- Lets a person turn an actuator's ring gear, and holds that gear still at all other times: lead angle under 5°.
- Datum: the ring gear's axis at x = 0; the shaft points to +x.
- Ring gear: 42 teeth, module 2, 54 mm from the worm's axis, right-handed, single start.
- Bushes, bore 14: x -32 to -20, and x 133 to 148. Thrust faces at x -20 and x 84.5.
- O-ring 13.5 x 2 at x 152 to 154.7, in a sleeve that ends at x 160.5 and slides on over the outer end.
- Handwheel: bore 12, slot for a 4 mm cross pin at x 171.
- Tunnel Ø29, entered from +x.
- Thrust 2.2 kN both ways, at an estimated 9 N m by hand; the handwheel's end must stand 20 N m.
- The outer end stands in the weather.
- 3,000 a year.

The outer end meets rain and a seal, while the inner end is a gear. Stainless 420 resists the damp and can be hardened, so one bar serves both.

The ring gear's pitch radius is about 42.2 mm, which leaves room for a worm of 23.5 mm pitch diameter with 0.1 mm to spare: lead angle asin(2 / 23.5) = 4.9°. Its thread is 27.5 mm across and clears the tunnel.

Beside the thread the shaft is 18 mm, just below the thread's root, so the tool runs out. The ends of these 18 mm lands are the thrust shoulders, with 0.4 mm of float between the two faces. At the outer one, 2.2 kN on a ring from 14.2 to 18 mm is 23 N/mm².

From the 13.96 mm journal a 20° cone, 2.7 mm long, leads down to the 12 mm end, so the O-ring slides on uncut. At the cross hole 20 N m gives about 82 N/mm² in shear.

CAD program (build123d, mm):

```python
"""Manual worm, built along z: z here is the brief's x, with the ring gear's axis at z = 0."""

from math import asin, cos, pi, radians, sin, tan
from build123d import *

X = Vector(1, 0, 0)
Y = Vector(0, 1, 0)


def polar(r, angle, centre=(0, 0)):
    return centre[0] + r * cos(radians(angle)), centre[1] + r * sin(radians(angle))


def steps(start, *lands, edge=0.5):
    """(radius, height) points of a shaft with chamfered ends, from lands of (diameter, end); a third number is the length of a cone before that land."""
    starts = [start] + [land[1] for land in lands]
    (r0, z0), *middle, (r1, z1) = [(d / 2, z) for (d, end, *cone), begin in zip(lands, starts) for z in (begin + sum(cone), end)]
    return [(0, z0), (r0 - edge, z0), (r0, z0 + edge), *middle, (r1, z1 - edge), (r1 - edge, z1), (0, z1)]


SLEEVE_X0, SLEEVE_X1, CROSS_PIN_X, CROSS_PIN_ANGLE = 86, 160.5, 171, 25
HAND_M = 2
HAND_D = 23.5
HAND_L = 30
HAND_BUSH_X = -21
HAND_WASHER_T = 1.5
HAND_FLOAT = 0.4
HAND_LEAD_IN = 2.7
MANUAL_WORM = steps(-31, (13.96, HAND_BUSH_X + 1 + HAND_FLOAT / 2), (18, -HAND_L / 2), (HAND_D + 2 * HAND_M, HAND_L / 2), (18, SLEEVE_X0 - HAND_WASHER_T - HAND_FLOAT / 2),
                    (13.96, SLEEVE_X1 - HAND_LEAD_IN), (12, 182.5, HAND_LEAD_IN))


def outline(*points):
    """A face through (u, v) points; a third number rounds that corner."""
    with BuildSketch() as sketch:
        turning = sum(a[0] * b[1] - b[0] * a[1] for a, b in zip(points, points[1:] + points[:1]))
        Polygon(*[p[:2] for p in points][::1 if turning > 0 else -1], align=None)
        for u, v, r in (p for p in points if len(p) == 3):
            fillet(sketch.vertices().sort_by_distance((u, v, 0))[0], r)
    return sketch.sketch


def turn(profile, axis=Axis.Z, mode=Mode.ADD):
    """Revolves (radius, height) points about the axis."""
    across = Y if axis.direction == X else X
    with BuildSketch(Plane(axis.position, across, across.cross(axis.direction))) as section:
        add(outline(*profile))
    return revolve(section.sketch, axis, mode=mode)


def drill(places, way, d, depth, mode=Mode.SUBTRACT):
    with Locations(*[Plane(p, z_dir=way) for p in places]):
        Cylinder(d / 2, depth, align=(Align.CENTER, Align.CENTER, Align.MIN), mode=mode)


def lead(module, worm_d):
    return pi * module / cos(asin(module / worm_d))


def worm_groove(module, worm_d, length):
    """Cuts a right-handed thread with 20 degree flanks."""
    pitch, r = lead(module, worm_d), worm_d / 2
    corners = [(r + h * module, side * (pitch / 4 + h * module * tan(radians(20)))) for h, side in ((-1.25, -1), (1.2, -1), (1.2, 1), (-1.25, 1))]
    one_turn = Solid.sweep(Plane.XZ * outline(*corners).face(), Edge.make_helix(pitch, pitch, r), is_frenet=True)
    count = int(length / 2 / pitch) + 1
    for k in range(-count, count):
        add(Pos(0, 0, k * pitch) * one_turn, mode=Mode.SUBTRACT)


with BuildPart() as worm:
    turn(MANUAL_WORM)
    worm_groove(HAND_M, HAND_D, HAND_L)
    drill([(*polar(-10, CROSS_PIN_ANGLE), CROSS_PIN_X)], Vector(polar(1, CROSS_PIN_ANGLE)), 4, 20)

result = worm.part
```
